The motor housing at the end of a quadcopter's arm is split along the arm. Both halves should be the same piece, 8,000 a year. Datum: the motor's axis at x = 0, the split at z = 0, with the arm's axis in it.

The arm is a 25 mm tube of 0.8 mm wall that comes from -x and ends at x = -29. It has 3.2 mm holes above and below at x = -35, for fixing the rotation.

Each half must seat a motor of 35 to 50 mm diameter with four M3 screws on circles of 19 to 28 mm, and leave room for the shaft's end. Usually only one side has a motor; it must be possible to screw it on with the housing shut. Its leads run into the tube. Thrust is 25 N, torque 0.3 N m. Halves close with M2.5 screws and 5 mm lock nuts. Outdoor use; keep it light.

At 8,000 a year one mould for both halves pays well. I use PA6-GF30, stiff enough for a 1.7 mm skin, and draft the tall walls away from the split so that the mould needs no slides. The ribs and slots of the motor seat, the round holes and the nut seats, all under 3 mm deep, are still drawn straight; give them 0.5° before the mould is cut.

The motor sits in a well of 52 mm diameter, 4.5 mm above the split. Four radial slots take the hole circles, and a 12 mm hole clears the shaft. The seat itself is 2.3 mm thick, so ribs round the slots run down to the split and meet those of the other half. Screws put in from the opposite well then clamp both seats against the ribs and hardly bend them.

The neck stands 0.25 mm off the split, so the screws squeeze the tube before the halves touch there. A peg enters the tube's hole. Each of the five screw places has a hexagonal seat that takes a nut, and a screw head fits there too, which lets the halves be alike. A window leads the wires into the tube.

CAD program (CadQuery, mm):

```python
"""Pod half. Two like halves close on the arm tube; each has a motor seat. A motor is screwed on from the opposite well, with the pod shut."""

from math import cos, radians, tan
import cadquery as cq

DRAFT = 1
SLOPE = tan(radians(DRAFT))
SCREW_HOLE = 2.7
NUT_AF, NUT_H = 5, 2
LUG_D = 6.4
CLAMP_GAP = 0.25  # the neck of each pod half stands this far off the seam
LEAD_IN = 0.4
TUBE_D = 25
TUBE_R = TUBE_D / 2
POD_ROWS = [(-66, 14.5, 15.5, 2), (-53, 18, 18, 4), (-40, 22.5, 20.5, 6), (-26, 27, 23, 7), (-12, 29.8, 24.5, 8),
            (1, 30.5, 24.5, 9), (14, 29.5, 23.5, 10), (27, 26.5, 22, 10), (40, 21, 20, 10)]  # x, half width, height, lean at the seam
POD_RIDGE, POD_WALL = 15, 1.7
POD_FACETS = [((39, 0, 0), (21, 26, 0), (25.8, 0, 17.5)), ((21, 26, 0), (2, 31, 0), (12.5, 22.5, 11))]  # three points of each
WELL_R, SEAT_TOP, SEAT_T = 26, 4.5, 2.3  # takes motors of 35 to 50 mm
SHAFT_RELIEF_D, MOTOR_HOLE, MOTOR_SLOT = 12, 3.2, (9.5, 14)  # M3 motor patterns of 19 to 28 mm
MOTOR_CHANNEL, MOTOR_RIB_T, MOTOR_RIB_R = 6, 1.5, 8  # ribs round each slot join the two seats, so that a motor's screws clamp through both
VENT_HOLES, VENT_D = [(-5.5, 19), (5.5, 19), (17, 9.5)], 4
WELL_CORNER_R = 0.8
WIRE_WINDOW = (-31, -17, 7, 9)  # from, to, half width, height
POD_LUG, POD_NECK_SCREW, POD_NOSE_SCREW = (-56, 16.7), (-35, 18), (31, 0)
POD_SCREW_Z, POCKET_D, POD_BOSS_D = 2.8, 6.2, 9.2
KEEL_W, KEEL_H, KEEL_HOLLOW = 1.6, 0.6, 3  # the rib along the ridge, and the width of the hollow under it
POD_GRIP_END, POD_SADDLE_T, POD_CLAMP_END = -52, 2.2, -28.5
PEG_D = 3
PEG_H = 2


def closed_across_x(half):
    """A closed outline from its half on +x."""
    return [*half, *[(-x, y) for x, y in reversed(half) if x]]


def closed_across_y(half):
    """A closed outline from its half on +y."""
    return [*half, *[(x, -y) for x, y in reversed(half) if y]]


def beyond(origin, normal, offset):
    """A block that fills the space on the outer side of a plane."""
    return cq.Workplane(cq.Plane(origin, normal=normal)).workplane(offset=offset).rect(300, 300).extrude(100)


def pod_body(wall=0):
    """The outer body of a pod half, or the room that lies that far inside it."""
    sections = []
    for x, w, h, lean in POD_ROWS:
        w, h, low = w - wall * 1.05, h - wall * 1.05, -1 if wall else 0
        arch = [(w, low), (w - 0.55 * h * tan(radians(lean)), 0.55 * h), (w / 2, h - w / 2 * tan(radians(POD_RIDGE))), (0, h)]
        sides = [cq.Edge.makeBezier([cq.Vector(x, s * y, z) for y, z in arch[::s]]) for s in (1, -1)]
        base = cq.Edge.makeLine(cq.Vector(x, -w, low), cq.Vector(x, w, low))
        sections.append(cq.Wire.assembleEdges([*sides, base]))
    body = cq.Workplane(obj=cq.Solid.makeLoft(sections))
    for facet in POD_FACETS:
        for s in (1, -1):
            a, b, c = (cq.Vector(x, s * y, z) for x, y, z in facet)
            body = body.cut(beyond(a, (b - a).cross(c - a) * s, -wall))
    return body.cut(beyond((POD_ROWS[0][0], 0, 0), (-1, 0, 1.5 * SLOPE), -0.01))


POD_LUG_SPOTS = [(POD_LUG[0], s * POD_LUG[1]) for s in (1, -1)]
POD_POCKET_SPOTS = [(POD_NECK_SCREW[0], s * POD_NECK_SCREW[1]) for s in (1, -1)] + [POD_NOSE_SCREW]
POD_SCREW_SPOTS = POD_LUG_SPOTS + POD_POCKET_SPOTS


def pod_hollow():
    """The hollow of a pod half, round the cup of the well and the screw bosses."""
    cup = cq.Workplane(origin=(0, 0, SEAT_TOP - SEAT_T)).circle(WELL_R + POD_WALL).extrude(25, taper=-DRAFT)
    floor = cq.Workplane(origin=(0, 0, -2))
    bosses = floor.pushPoints(POD_POCKET_SPOTS).circle(POD_BOSS_D / 2).extrude(25, taper=-DRAFT / 1.5)
    saddle = floor.center(POD_NECK_SCREW[0], 0).rect(POD_SADDLE_T, 2 * POD_NECK_SCREW[1]).extrude(25, taper=-DRAFT / 1.5)
    grip = cq.Workplane(origin=(POD_GRIP_END - 10, 0, -2)).rect(20, 50).extrude(25, taper=-DRAFT / 1.5)
    return pod_body(POD_WALL).cut(cup).cut(bosses).cut(saddle).cut(grip)


def wire_window():
    x0, x1, half, high = WIRE_WINDOW
    return cq.Workplane(origin=((x0 + x1) / 2, 0, -1)).rect(x1 - x0, 2 * half).extrude(high + 1, taper=3)


def keel_hollow():
    """The channel under the ridge, through the part that grips the tube."""
    (x0, _, h0, _), (x1, _, h1, _) = POD_ROWS[:2]
    side = [(x0 - 2, 5), (x1 + 2, 5), (x1 + 2, h1 - POD_WALL), (x0 - 2, h0 - POD_WALL - 0.2)]
    front = closed_across_x([(KEEL_HOLLOW / 2 + 0.4, 5), (KEEL_HOLLOW / 2 - 0.2, 20)])
    channel = cq.Workplane("YZ", origin=(x0 - 5, 0, 0)).polyline(front).close().extrude(30)
    return cq.Workplane("XZ", origin=(0, 5, 0)).polyline(side).close().extrude(10).intersect(channel)


def pod_seam():
    """All that lies under the seam."""
    side = [(-100, -30), (70, -30), (70, 0), (POD_CLAMP_END + 3, 0), (POD_CLAMP_END + 1, CLAMP_GAP), (-100, CLAMP_GAP)]
    return cq.Workplane("XZ", origin=(0, 60, 0)).polyline(side).close().extrude(120)


def crossed_slots(width, height):
    """Two long slots that cross over the motor's axis."""
    slot = cq.Workplane().slot2D(2 * MOTOR_SLOT[1] + width, width, 45).extrude(height)
    return slot.union(slot.rotate((0, 0, 0), (0, 0, 1), 90))


mouth = POD_ROWS[0][0]

# the keel along the neck
keel_ends = []
for x, high in ((mouth + 0.5, POD_ROWS[0][2]), (POD_ROWS[3][0] + 2, POD_ROWS[3][2] + 0.2)):
    end = closed_across_x([(KEEL_W, high - 2 * KEEL_H), (KEEL_W / 2, high + KEEL_H)])
    keel_ends.append(cq.Wire.makePolygon([cq.Vector(x, y, z) for y, z in end], close=True))
keel = cq.Workplane(obj=cq.Solid.makeLoft(keel_ends))

pod = pod_body().union(keel).cut(pod_hollow()).cut(keel_hollow())
pod = pod.union(cq.Workplane().pushPoints(POD_LUG_SPOTS).circle(LUG_D / 2 + 0.1).extrude(POD_SCREW_Z, taper=DRAFT))

# motor well and seat
well = (
    cq.Workplane(origin=(0, 0, SEAT_TOP))
    .circle(WELL_R)
    .extrude(25, taper=-DRAFT)
    .faces("<Z")
    .edges()
    .fillet(WELL_CORNER_R)
)
rib_h = SEAT_TOP - SEAT_T
ribs = (
    crossed_slots(MOTOR_CHANNEL + 2 * MOTOR_RIB_T, rib_h)
    .cut(crossed_slots(MOTOR_CHANNEL, rib_h))
    .cut(cq.Workplane().circle(MOTOR_RIB_R).extrude(rib_h))
)
seat_holes = (
    cq.Workplane(origin=(0, 0, 1))
    .circle(SHAFT_RELIEF_D / 2)
    .polarArray(sum(MOTOR_SLOT) / 2, 45, 360, 4)
    .slot2D(MOTOR_SLOT[1] - MOTOR_SLOT[0] + MOTOR_HOLE, MOTOR_HOLE)
    .pushPoints(closed_across_y(VENT_HOLES))
    .circle(VENT_D / 2)
    .extrude(SEAT_TOP)
)
pod = pod.cut(well).union(ribs).cut(seat_holes).cut(wire_window())

# tube seat, with the peg that keeps the pod from turning
tube = (
    cq.Workplane()
    .polyline([(mouth - 1, 0), (mouth - 1, TUBE_R + 1 + LEAD_IN), (mouth + LEAD_IN, TUBE_R), (POD_CLAMP_END, TUBE_R), (POD_CLAMP_END, 0)])
    .close()
    .revolve(360, (0, 0, 0), (1, 0, 0))
)
peg = cq.Solid.makeCone(PEG_D / 2 - 0.1, PEG_D / 2 + 0.2, PEG_H + 7.5, cq.Vector(POD_NECK_SCREW[0], 0, TUBE_R - PEG_H), cq.Vector(0, 0, 1))
pod = pod.cut(tube).union(cq.Workplane(obj=peg))

# the neck stands off the seam, so that the screws squeeze the tube
pod = pod.cut(pod_seam())

# screw pockets that end in a nut trap
nuts = (
    cq.Workplane(origin=(0, 0, POD_SCREW_Z))
    .pushPoints(POD_SCREW_SPOTS)
    .polygon(6, (NUT_AF + 0.16) / cos(radians(30)))
    .extrude(NUT_H)
)
pockets = (
    cq.Workplane(origin=(0, 0, POD_SCREW_Z + NUT_H))
    .pushPoints(POD_SCREW_SPOTS)
    .circle(POCKET_D / 2)
    .extrude(15, taper=-DRAFT)
)
screw_holes = cq.Workplane(origin=(0, 0, -1)).pushPoints(POD_SCREW_SPOTS).circle(SCREW_HOLE / 2).extrude(POD_SCREW_Z + 1)

result = pod.cut(nuts).cut(pockets).cut(screw_holes)
```
